Design the piece that hangs a drone's landing legs from its frame; two of them, 38 mm apart, carry each pair of legs. The frame has two horizontal plates with inner faces 38 mm apart. Take the origin at the plates' outer edge, mid-height. Each plate has a 4.5 mm hole 10 mm inside the edge.

The legs are gripped between two parallel plates 16 mm apart. Their middle plane passes through the origin and leans outward by 31 degrees from vertical as it goes down. They have 3.4 mm holes 37, 47 and 57 mm down that slope. Neighbouring covers leave a slot 8.4 mm wide for the hanger.

In the worst landing, on one foot, one hanger is pushed up with about 1.3 kN while its partner is pulled down with 1.1 kN. It lives outdoors. Make 240 a year.

With 1.3 kN through a slot only 8.4 mm wide, I go to aluminium, 8 mm thick. The profile is one flat shape: a block that fills the 38 mm between the frame plates, running into a 16 mm wide tongue that follows the 31 degree slope and fills the gap between the leg plates. Both sets of plates therefore clamp on solid metal.

An M4 thread, 11 mm deep, enters from the top edge and another from the bottom, so both frame plates share the load. Three 3.4 mm cross holes take M3 bolts through the leg plates. The force along the slope is 1,300 x cos 31° = 1.1 kN, about 370 N a bolt, and each bolt is in double shear. The tongue runs 6 mm past the last hole's centre.

Above the bolts the tongue's outer face stays whole. Even a blind 3.4 mm hole, 6 mm deep and 22 mm down the slope, would hold rain and take about a third off the tongue's bending strength just where the tongue leaves the block: its section modulus would fall from 341 to 231 mm³.

A profile with holes only in its edges suits milling from 6061-T6 plate, then drilling and tapping in a jig. It is tumbled and anodised.

The model, in CadQuery:

```python
"""Leg hanger. x runs outward from the frame's centre, so the plates' outer edge is at x = 129; y is up from mid-height, and z runs across the thickness."""

import math
import cadquery as cq

M3_HOLE = 3.4
FRAME = 129
BAY_H = 38
LEAN = 31
LEG_D = 16
HANGER_T = 8
HANGER_IN = 112
HANGER_END = 63
HANGER_SCREW = 119
HANGER_THREAD = 11
HANGER_BOLTS = (37, 47, 57)

w, tan, cos, sin = LEG_D / 2, math.tan(math.radians(LEAN)), math.cos(math.radians(LEAN)), math.sin(math.radians(LEAN))


def slope_spot(v, w):
    """(x, y) of a place v down the slope and w outward from the leg plates' middle plane."""
    return FRAME + w * cos + v * sin, w * sin - v * cos


def edge(y, w):
    """x where the slope's line at w outward crosses the height y."""
    return FRAME - y * tan + w / cos


crook = (edge(-BAY_H / 2, -w), -BAY_H / 2)
at_crook = cq.NearestToPointSelector((*crook, 0))

hanger = (
    cq.Workplane("XY", origin=(0, 0, -HANGER_T / 2))
    .polyline([
        (HANGER_IN, BAY_H / 2),
        (HANGER_IN, -BAY_H / 2),
        crook,
        slope_spot(HANGER_END, -w),
        slope_spot(HANGER_END, w),
        (edge(BAY_H / 2, w), BAY_H / 2),
    ])
    .close()
    .extrude(HANGER_T)
    .edges(cq.ParallelDirSelector(cq.Vector(0, 0, 1)) - at_crook)
    .fillet(1)
    .edges(at_crook)
    .fillet(3.2)
)

# bolt holes, square to the slope's outer face
slope = cq.Plane(origin=(*slope_spot(0, w), 0), xDir=(sin, -cos, 0), normal=(cos, sin, 0))
bolts = (
    cq.Workplane(slope)
    .pushPoints([(v, 0) for v in HANGER_BOLTS])
    .circle(M3_HOLE / 2)
    .extrude(-LEG_D)
)

# M4: a blind hole that ends in a drill's point
d = 4
screw = (
    cq.Workplane("XY")
    .polyline([
        (HANGER_SCREW, BAY_H / 2),
        (HANGER_SCREW + d / 2, BAY_H / 2),
        (HANGER_SCREW + d / 2, BAY_H / 2 - HANGER_THREAD),
        (HANGER_SCREW, BAY_H / 2 - HANGER_THREAD - 0.3 * d),
    ])
    .close()
    .revolve(360, (HANGER_SCREW, 0), (HANGER_SCREW, 1))
)

result = hanger.cut(bolts).cut(screw).cut(screw.mirror("XZ"))
```
